- Job: stops two servo horns of a walking robot when a program drives them too far. Two needed a year, indoors.
- Datum: on the servos' mounting face, midway between their lower inner ear holes.
- Ear holes: 4.4 mm, at 4.45 mm each side; ears 2.5 mm thick. The frame behind is tapped M3 there.
- Servo shafts: 19.1 mm each side, 5 mm up.
- Horns: 12 mm from shaft to tip centre, hub radius 4.75, tip radius 3, straight flanks. They lie 13.6 to 16.6 mm off the face.
- Each horn turns from upright toward the middle and must stop at 70 degrees, flank flat on the stop.
- Stall torque: 1 N m per servo.
- Room: servo cases begin 9 mm each side. Screw heads 6.9 mm across sit 10 mm above the ear holes.

The two horns come down on the same gap from opposite sides, so one block can serve both. It is milled from 6061-T6 as a single profile, 17 mm wide, which leaves 0.5 mm to each servo case. Its top is 6.2 mm above the datum, just under the neighbouring screw heads.

The horn tapers by 8.4 degrees a side, so at 70 degrees its flank stands 61.6 degrees from upright. Each top corner is cut to that slope, giving a land 1.8 mm long. The stall acts about 10.4 mm out along the flank: 1 N m / 10.4 mm is about 95 N. Over 1.8 x 2.9 mm that is 18 MPa, low for this alloy.

The block is 14 mm long. It stands on the 2.5 mm ears and ends 16.5 mm off the face, under almost the whole horn. Two 3.2 mm holes run through its length on the ear holes, so the long screws that hold it also clamp the ears.

CAD program (build123d, mm):

```python
"""Horn stop. The origin is midway along the block, 9.5 mm straight out from the datum on the mounting face; x points away from that face, z up."""

import math
from collections import namedtuple
from build123d import *

ABOVE = (Align.CENTER, Align.CENTER, Align.MIN)
SIDES = (1, -1)  # the block's two sides, along y
M3_CLOSE = 3.2
HORN_STOP = 70
Servo = namedtuple("Servo", "length width ears ear_t pitch rows hole up down axis boss boss_h cover spline teeth spline_h screw wire horn_top")
STANDARD = Servo(40.4, 20, 54.5, 2.5, 49.5, (-5, 5), 4.4, 10, 26.7, 10.1, 13, 1.6, 10, 5.9, 25, 3.8, 3, 1.3, 16.6)  # mounted hard, without grommets: flange screws clamp the bare ears
CASE_OFFSET = STANDARD.length / 2 - STANDARD.axis  # output to the case's middle
HORN_TIP = 3
HORN_RIM = 1.8
LIFT_HORN = 12
SERVO_X = 29.2  # middle of a lying servo
LIFT_Z = 120
EAR_X = (SERVO_X - STANDARD.pitch / 2, SERVO_X + STANDARD.pitch / 2)
STOP_LAND, STOP_OUT, STOP_EDGE = (10.6, 12.2), 16.5, 0.5  # a land's ends, inward from the servo's axis; the block's end, from the mounting face
STOP_SCREW_Z, STOP_FOOT = LIFT_Z + STANDARD.rows[0], 4  # height of the servos' lower inner ear screws, which pass through the block; from their axes down to its underside


def facing(point, way, across=None):
    """A place at point, with its z along way."""
    return Plane(Vector(point), x_dir=across, z_dir=way).location


def bores(spots, d, depth):
    """Holes of diameter d, each from a point along a way."""
    for point, way in spots:
        with Locations(facing(point, way)):
            Cylinder(d / 2, depth, align=ABOVE, mode=Mode.SUBTRACT)


def stop_land(axis_x, axis_z):
    """The outer and the inner end of the land on which the flank of a lift horn lies flat."""
    hub = STANDARD.spline / 2 + HORN_RIM
    flank = math.radians(HORN_STOP) - math.asin((hub - HORN_TIP) / LIFT_HORN)
    return [(axis_x - inward, axis_z + (inward * math.cos(flank) - hub) / math.sin(flank)) for inward in STOP_LAND]


def stop_profile(axis_x, axis_z):
    """About the middle of its two screws, with a land for each of two horns."""
    outer, inner = stop_land(axis_x, axis_z)
    left = [(outer[0], -STOP_FOOT), outer, inner]
    with BuildSketch() as profile:
        Polygon(*left, *[(-x, z) for x, z in reversed(left)], align=None)
        chamfer(profile.vertices().group_by(Axis.Y)[0], STOP_EDGE)
    return profile.sketch


def horn_stop_profile():
    return stop_profile(SERVO_X - CASE_OFFSET, LIFT_Z - STOP_SCREW_Z)


STOP_LENGTH = STOP_OUT - STANDARD.ear_t


def stop_holes(length, screw):
    return [((length / 2, s * screw, 0), (-1, 0, 0)) for s in SIDES]


profile = horn_stop_profile()
length = STOP_LENGTH
screw = EAR_X[0]

with BuildPart() as block:
    with BuildSketch(Plane.YZ):
        add(profile)
    extrude(amount=length / 2, both=True)
    bores(stop_holes(length, screw), M3_CLOSE, length)

result = block.part
```
